Each end of an ionizing bar needs a closure that holds its air port and lets the bar tilt. Positions run from the nose tip along the 52 × 23 mm section. The ABS housing has 1.8 mm walls and three 1.7 mm screw ports: two at 18.6 mm, 8.1 mm either side of the centreline, and one on it at 47.6 mm.

The brass port lies at 11.5 mm. Its 14 mm hexagon is 10 mm long and starts 3.2 mm outside the housing end; a fitting of 11.5 mm diameter is tightened into it, and air pushes it outward with 40 N. A bracket with a 15 mm bore pivots at 37 mm. Its M4 clamp screw, 11 mm nearer the nose, enters a threaded plate 9 mm wide and 4 mm thick, which swings on a 5 mm bore. Aim must reach ±20° and stop. The yearly need is 6,000.

The fitting's torque must reach the housing without relying on the end screws. So I mould the cap in PBT-GF30 V0 round the port's hexagon. A hexagonal sleeve, 8 mm long with 1.35 mm walls, lies between the two front screw ports, and two tongues reach 5 mm inside the housing walls.

The 40 N acts ahead of all three screws, so the front pair take about 24 N each and the rear edge bears on the housing.

The cap is 5 mm thick. A 3.2 mm pocket takes most of the clamp plate and leaves a 1.8 mm face to be squeezed against the bracket. A 14.7 mm trunnion, 2.8 mm high, turns in the bracket's bore, and a 4.7 mm pin carries the plate. The arc slot is 4.3 mm wide, and its ends meet the M4 screw at ±25°.

The part in CadQuery (millimetres):

```python
"""End cap."""

import cadquery as cq
from math import asin, cos, degrees, pi, radians, sin, sqrt, tan

DEPTH = 52
THICK = 23
NOSE = THICK / 2
DRAFT, LEAST_DRAFT = 1, 0.6
SLOPE = tan(radians(DRAFT))
HOUSING_L, WALL = 550, 1.8
CHANNEL_X, CHANNEL_W, CHANNEL_DEEP = 38, 4.5, 0.5
GROOVE_W, GROOVE_DEEP = 6, 1.5
SCREW_PORTS = [(18.6, 8.1), (18.6, -8.1), (47.6, 0)]
END_PLAY = 0.6  # the housing shrinks more than the control board in the cold
BOARD_L = HOUSING_L - 5
CAP_T, CAP_WALL = 5, 1.8
CAP_ROOM = CAP_T - CAP_WALL
PIVOT_X, PIVOT_D, CLAMP_R, AIM = 37, 15, 11, 25
PIN_D = 5
PIN_L = 5.7
CLAMP_W = 9
SLEEVE_L, SLEEVE_WALL, TONGUE_L, TONGUE_X = 8, 1.35, 5, (33, 45)  # the cap's spigots in the housing
PORT_AF, PORT_HEX, PORT_D, PORT_HEAD = 14, 10, 13, 13
FITTING_D = 11.5


def bar_section(work, inset=0):
    """Draw the bar's outline on a workplane."""
    half, far = NOSE - inset, DEPTH - NOSE
    left, right = CHANNEL_X - CHANNEL_W / 2 - inset, CHANNEL_X + CHANNEL_W / 2 + inset
    bed = NOSE - CHANNEL_DEEP - inset
    groove, root = GROOVE_W / 2 + inset, DEPTH - GROOVE_DEEP - inset
    lip = far + sqrt(half**2 - groove**2)
    middle = (pi / 2 + asin(groove / half)) / 2
    mid_x, mid_y = far + half * cos(middle), half * sin(middle)
    return (
        work.moveTo(NOSE, half)
        .lineTo(left, half)
        .lineTo(left, bed)
        .lineTo(right, bed)
        .lineTo(right, half)
        .lineTo(far, half)
        .threePointArc((mid_x, mid_y), (lip, groove))
        .lineTo(root + 0.5, groove)
        .tangentArcPoint((-0.5, -0.5))
        .lineTo(root, 0.5 - groove)
        .tangentArcPoint((0.5, -0.5))
        .lineTo(lip, -groove)
        .threePointArc((mid_x, -mid_y), (far, -half))
        .lineTo(right, -half)
        .lineTo(right, -bed)
        .lineTo(left, -bed)
        .lineTo(left, -half)
        .lineTo(NOSE, -half)
        .threePointArc((inset, 0), (NOSE, half))
        .close()
    )


def make_air_port():
    """The port's hexagon and head, which the cap is moulded round."""
    head = PORT_D / 2
    port = (
        cq.Workplane("ZX", origin=(NOSE, -CAP_ROOM, 0))
        .polygon(6, PORT_AF / cos(radians(30)))
        .extrude(PORT_HEX)
    )
    return port.union(
        cq.Workplane("XY", origin=(NOSE, -CAP_ROOM, 0))
        .polyline([(0, PORT_HEX), (head + 0.4, PORT_HEX), (head, PORT_HEX + 0.4), (head, PORT_HEAD), (0, PORT_HEAD)])
        .close()
        .revolve(360, (0, 0, 0), (0, 1, 0))
    )


sweep = AIM - degrees(0.15 / CLAMP_R)
swing = CLAMP_R * sin(radians(AIM)) + CLAMP_W / 2 + 0.1

cap = bar_section(cq.Workplane("XZ")).workplane(offset=CAP_T)
cap = bar_section(cap, inset=CAP_T * SLOPE).loft()
cap = cap.faces("<Y").edges().filter(lambda e: e.Center().x < CHANNEL_X - CHANNEL_W).fillet(0.4)

# room for the clamp plate, whose walls stop its thread at the slot's ends
room = (
    cq.Workplane("XZ", origin=(PIVOT_X, 0, 0))
    .circle(CLAMP_R + CLAMP_W / 2)
    .extrude(CAP_ROOM, taper=DRAFT)
    .intersect(
        cq.Workplane("XZ", origin=(DEPTH / 2, 0, 0))
        .slot2D(DEPTH - THICK + 2 * swing, 2 * swing)
        .extrude(CAP_ROOM, taper=DRAFT)
    )
    .cut(
        cq.Workplane("XZ", origin=(DEPTH, 0, 0))
        .slot2D(2 * (DEPTH - SCREW_PORTS[2][0]) + 7, 7)
        .extrude(CAP_ROOM, taper=-DRAFT)
    )
)
cap = cap.cut(room)

# moulded round the port, and keyed between the housing's screw ports
sleeve = (
    cq.Workplane("ZX", origin=(NOSE, 0, 0))
    .polygon(6, 2 * (PORT_AF / 2 + SLEEVE_WALL - 2) / cos(radians(30)))
    .offset2D(2)
    .extrude(SLEEVE_L, taper=LEAST_DRAFT)
)
cap = cap.union(sleeve).cut(make_air_port())

# with the sleeve, two tongues pass the fitting's torque to the housing
outside, inside = WALL + 0.1, WALL + 1.6
tongues = (
    cq.Workplane("ZX", origin=(DEPTH / 2, -CAP_ROOM, 0))
    .slot2D(DEPTH - 2 * outside, THICK - 2 * outside, 90)
    .extrude(CAP_ROOM + TONGUE_L, taper=LEAST_DRAFT)
    .cut(
        cq.Workplane("ZX", origin=(DEPTH / 2, -CAP_ROOM, 0))
        .slot2D(DEPTH - 2 * inside, THICK - 2 * inside, 90)
        .extrude(CAP_ROOM + TONGUE_L, taper=-LEAST_DRAFT)
    )
    .intersect(
        cq.Workplane("ZX", origin=(sum(TONGUE_X) / 2, -CAP_ROOM, 0))
        .rect(THICK, TONGUE_X[1] - TONGUE_X[0])
        .extrude(CAP_ROOM + TONGUE_L, taper=LEAST_DRAFT)
    )
)
cap = cap.union(tongues)

# pin for the clamp plate
pin = (
    cq.Workplane("ZX", origin=(PIVOT_X, -CAP_ROOM, 0))
    .circle(PIN_D / 2 - 0.15)
    .extrude(PIN_L, taper=LEAST_DRAFT)
)
cap = cap.union(pin).cut(
    cq.Workplane(obj=cq.Solid.makeCone(0.96, 0.9, 6.5, cq.Vector(PIVOT_X, PIN_L - CAP_ROOM, 0), cq.Vector(0, -1, 0)))
)

# stops the control board
cap = cap.union(
    cq.Workplane("ZX", origin=(PIVOT_X + 6.8, -CAP_ROOM, 0))
    .rect(15, 1.4)
    .extrude(CAP_ROOM + (HOUSING_L - BOARD_L) / 2 - END_PLAY, taper=DRAFT)
)

# trunnion
cap = cap.union(
    cq.Workplane("XZ", origin=(PIVOT_X, -CAP_T, 0))
    .circle(PIVOT_D / 2 - 0.15)
    .circle(PIVOT_D / 2 - 1.7)
    .extrude(2.8)
)

cap = cap.cut(
    cq.Workplane("XZ", origin=(NOSE, -CAP_T, 0))
    .circle(FITTING_D / 2 + 0.4)
    .extrude(-CAP_WALL)
)
near, far = CLAMP_R - 4.3 / 2, CLAMP_R + 4.3 / 2
across, up = cos(radians(sweep)), sin(radians(sweep))
cap = cap.cut(
    cq.Workplane("XZ", origin=(PIVOT_X, -CAP_T, 0))
    .moveTo(-far * across, far * up)
    .threePointArc((-far, 0), (-far * across, -far * up))
    .tangentArcPoint((-near * across, -near * up), relative=False)
    .threePointArc((-near, 0), (-near * across, near * up))
    .tangentArcPoint((-far * across, far * up), relative=False)
    .close()
    .extrude(-CAP_WALL)  # its ends stop the aim
)

cap = (
    cap.copyWorkplane(cq.Workplane("XZ", origin=(0, -CAP_T, 0)))
    .pushPoints(SCREW_PORTS)
    .cboreHole(2.4, 4.6, 2)
)

# index notches
cap = cap.cut(
    cq.Workplane("XZ", origin=(0, -CAP_T, 0))
    .pushPoints([(24.5, NOSE), (24.5, -NOSE)])
    .rect(3, 1.6)
    .extrude(-1.5)
)

result = cap
```
